- A layer inside the swinging half of a stage book. It holds down the cross pin of a lifting arm, so that the arm can raise the half.
- Datum: X from the back edge of the A4 leaf (210 x 297 mm), Y from its tail.
- Under it: a layer with a channel 34 mm wide, centred on Y 148.5 and ending at X 195. In it slides a pin 2.5 mm thick and 32 mm long, from X 117 to X 191.
- The arm is 18 mm wide, enters from the back edge and reaches 3 mm past the pin.
- Above it: thin paper sheets, glued on round their edges. The space between is 7 mm high.
- The book's spine swings past the back; keep the first 5 mm of X clear.
- Load: about 5.3 N upward from the pin. A small motor lifts this half, so every gram counts.
- One a year.

The pin has to be caught on both sides of the arm while the arm passes freely. I cut a slot 21 mm wide, which gives the arm 1.5 mm on each side and leaves a lip 6.5 mm wide over each edge of the 34 mm channel. The pin reaches 5.5 mm under each lip, which takes under 3 N. The slot runs to X 197, 3 mm beyond the arm's end.

The layer is waste paper glued and pressed into a 7 mm stack, so its fore-edge looks like pages. The laser cuts it in one go.

Most of it does no work. Two hollows, 192 x 119.5 mm each, take out three quarters of the area. What stays is a 6 mm rim for gluing the sheets above and a 12.5 mm rail on each side of the slot. The back edge starts at X 6, clear of the spine.

The model, in build123d:

```python
"""Lip leaves."""

from build123d import *

PAGE_W, PAGE_H = 210, 297  # ISO 216 A4
MID = PAGE_H / 2
LIP_T = 7
LIP_BACK = 6
SLOT_W, SLOT_X = 21, 197  # way of the arm under the paper sheets
TRACK_W = 34
RIM = 6  # wall round the hollows that lighten the moving half


def corners(x0, y0, x1, y1):
    return [(x0, y0), (x1, y0), (x1, y1), (x0, y1)]


def outline(*shapes):
    """A sketch of one or more polygons."""
    with BuildSketch() as sketch:
        for points in shapes:
            with BuildLine():
                left_handed = sum(a[0] * b[1] - a[1] * b[0] for a, b in zip(points, points[1:] + points[:1])) < 0
                Polyline(*(points[::-1] if left_handed else points), close=True)
            make_face()
    return sketch.sketch


ARM_SLOT = corners(0, MID - SLOT_W / 2, SLOT_X, MID + SLOT_W / 2)


def hollows(back, edge=RIM):
    """The two hollows either side of the slide pin's track."""
    rail = TRACK_W / 2 + RIM
    return [corners(back, edge, PAGE_W - RIM, MID - rail), corners(back, MID + rail, PAGE_W - RIM, PAGE_H - edge)]


def moving_stack(thickness, back, *windows):
    with BuildPart() as leaves:
        with BuildSketch():
            add(outline(corners(back, 0, PAGE_W, PAGE_H)))
            add(outline(*windows), mode=Mode.SUBTRACT)
        extrude(amount=thickness)
    return leaves.part


result = moving_stack(LIP_T, LIP_BACK, ARM_SLOT, *hollows(LIP_BACK + RIM))
```
